Where a servo's lead leaves its plastic case, it needs a grip and protection from sharp bends. Please design that piece.

The lead is three cores side by side, each 1.3 across, so 3.9 x 1.3 in all. It passes through the middle of an opening 5.8 wide and 3.2 high in a 1.0 thick end wall. The opening is split along its mid-height: the piece is laid into the upper half, and the cover closes the lower half over it. Inside, two tabs behind the wall leave 8.0 between them. Outside, the servo must still pass a panel opening that leaves 1.3 beyond the wall for anything that can't bend aside.

Users tug and flex the lead, at -20 to 60 °C, with some grease and dust about. The cores are threaded through before they are soldered. Quantity: 200,000 a year.

Flexing and gripping both ask for rubber, and NBR tolerates grease. The piece is pressed in a mould that parts along the lead, round a blade that forms the passage.

Its waist is 6.0 x 3.4, 0.1 a side larger than the opening. The passage is 3.7 x 1.1, 0.1 a side smaller than the lead. When the cover closes, the rubber above and below the cores goes from 1.15 to 0.95, a squeeze of 17%. In NBR of 60 Shore A, with a modulus of about 4 MPa, that presses with some 0.7 MPa on the 10 mm² of lead in the waist: 7 N, which gives about 3.5 N of friction when dry and less with grease. The stretched rubber on either side adds a few newtons.

A hand easily pulls 20 N, so by the squeeze alone the lead slips and its solder joints take the tug. The cores are therefore glued into the inner 2 mm of the passage, after threading and before soldering. Cyanoacrylate gel, which bonds NBR and the usual PVC insulation, is put round them at the inner flange, and they are drawn 2 mm outward before it sets. The gel also fills the grooves between the cores. At 2 MPa, those 19 mm² hold about 37 N. The glue ends at the wall's outer face, so the sleeve stays soft.

Flanges of 7.2 x 4.6, 0.9 thick, lie on both sides of the wall, so a tug in either direction meets the case. The waist between them is 1.05 long for the 1.0 wall. The inner flange fits between the tabs, and the outer one stays within the 1.3 that the panel leaves.

Outside, a sleeve 4.2 long tapers from 6.2 x 3.6 to 4.9 x 2.4. It gets softer toward its tip and so spreads the bend. Folded over the flange it would take 0.9 + 2.4 = 3.3, more than the 1.3 at the panel, so the servo goes in lead end first, tilted by about 10°. The sleeve is then through before the other end enters.

The part in CadQuery (millimetres):

```python
"""Grommet. Strain relief along X. Origin: on the lead's axis, in the case's outer face."""

import cadquery as cq

WALL = 1.0
FIT = 0.05  # by which the waist is longer than the wall
CORE_D = 1.3
NOTCH_W, NOTCH_H = 5.8, 3.2  # half in the middle case, half in the cover
SQUEEZE = 0.1  # of the grommet's waist, by the notch and by the lead: 17% of its wall
FLANGE_W, FLANGE_H, FLANGE_T, FLANGE_R, FLANGE_EDGE_R = 7.2, 4.6, 0.9, 1.2, 0.4
SLEEVE_L, SLEEVE_SIZES = 4.2, ((6.2, 3.6), (5.3, 2.8), (4.9, 2.4))  # at its root, middle and tip


def lead_passage():
    """The grommet's passage for the three cores, as moulded."""
    return cq.Workplane("YZ").slot2D(3 * CORE_D - 2 * SQUEEZE, CORE_D - 2 * SQUEEZE)


def rounded_rect(width, height, radius):
    return cq.Sketch().rect(width, height).vertices().fillet(radius).reset()


waist = (
    cq.Workplane("YZ")
    .rect(NOTCH_W + 2 * SQUEEZE, NOTCH_H + 2 * SQUEEZE)
    .extrude(-WALL - FIT)
)
flange = rounded_rect(FLANGE_W, FLANGE_H, FLANGE_R)
outer_flange = (
    cq.Workplane("YZ")
    .placeSketch(flange)
    .extrude(FLANGE_T)
    .faces(">X")
    .edges()
    .fillet(FLANGE_EDGE_R)
)
inner_flange = (
    cq.Workplane("YZ")
    .workplane(offset=-WALL - FIT)
    .placeSketch(flange)
    .extrude(-FLANGE_T)
)
sleeve = (
    cq.Workplane("YZ")
    .placeSketch(
        *(
            rounded_rect(width, height, FLANGE_T).moved(
                cq.Location(cq.Vector(0, 0, FLANGE_T + k * SLEEVE_L / 2))
            )
            for k, (width, height) in enumerate(SLEEVE_SIZES)
        )
    )
    .loft()
)

grommet = (
    waist.union(outer_flange)
    .union(inner_flange)
    .union(sleeve)
    .cut(lead_passage().extrude(FLANGE_T + SLEEVE_L, both=True))  # the cores are glued into its inner 2 mm
)

result = grommet
```
